Two parallel aluminium crossbars on a survey boat, each 25.4 mm wide and 12.7 mm high, stand with 238.6 mm clear between them. This member bridges the gap, is welded to both and keeps them square. It also carries a webbing handle on two 1/4-20 screws, 70 mm either side of its middle, with washers 25.4 mm across on top. Somebody may lift the whole 9 kg boat by one handle. A plate's edge runs parallel, 33 mm from the bar's centre line. The boat lives outdoors and in river water; 300 bars are needed a year.

The crossbars' own section, 25.4 × 12.7 mm tube with a 3.2 mm wall, lies flush with them above and below, and its width just carries the 25.4 mm washers. It leaves 20 mm to the plate's edge. Using 6061-T6 again keeps the weld between like metals.

Strength is no issue. Lifting by one handle puts 45 N on each screw, 49 mm from the bar's end. That is 2.2 N m, or about 5 MPa across the hole.

The ends are sawn square at 238.6 mm and butt against the crossbars' sides, which closes the tube. The two 7.2 mm handle holes go through both flats, so they vent it as well. There is nothing else to machine, and the bar is anodised with the frame.

CAD program (build123d, mm):

```python
"""Short bar."""

from build123d import *

QUARTER_HOLE = 7.2
BAR_PITCH = 264
BAR_W, BAR_H, BAR_R, BAR_WALL = 25.4, 12.7, 1, 3.2
SHORT_BAR = BAR_PITCH - BAR_W
HANDLE_X = 70
length = SHORT_BAR
holes = (-HANDLE_X, HANDLE_X)

with BuildPart() as part:
    with BuildSketch(Plane.XZ):
        with Locations((0, BAR_H / 2)):
            RectangleRounded(BAR_W, BAR_H, BAR_R)
            Rectangle(BAR_W - 2 * BAR_WALL, BAR_H - 2 * BAR_WALL, mode=Mode.SUBTRACT)
    extrude(amount=length / 2, both=True)
    for y in holes:
        with Locations((0, y, 0)):
            Hole(QUARTER_HOLE / 2)

result = part.part
```
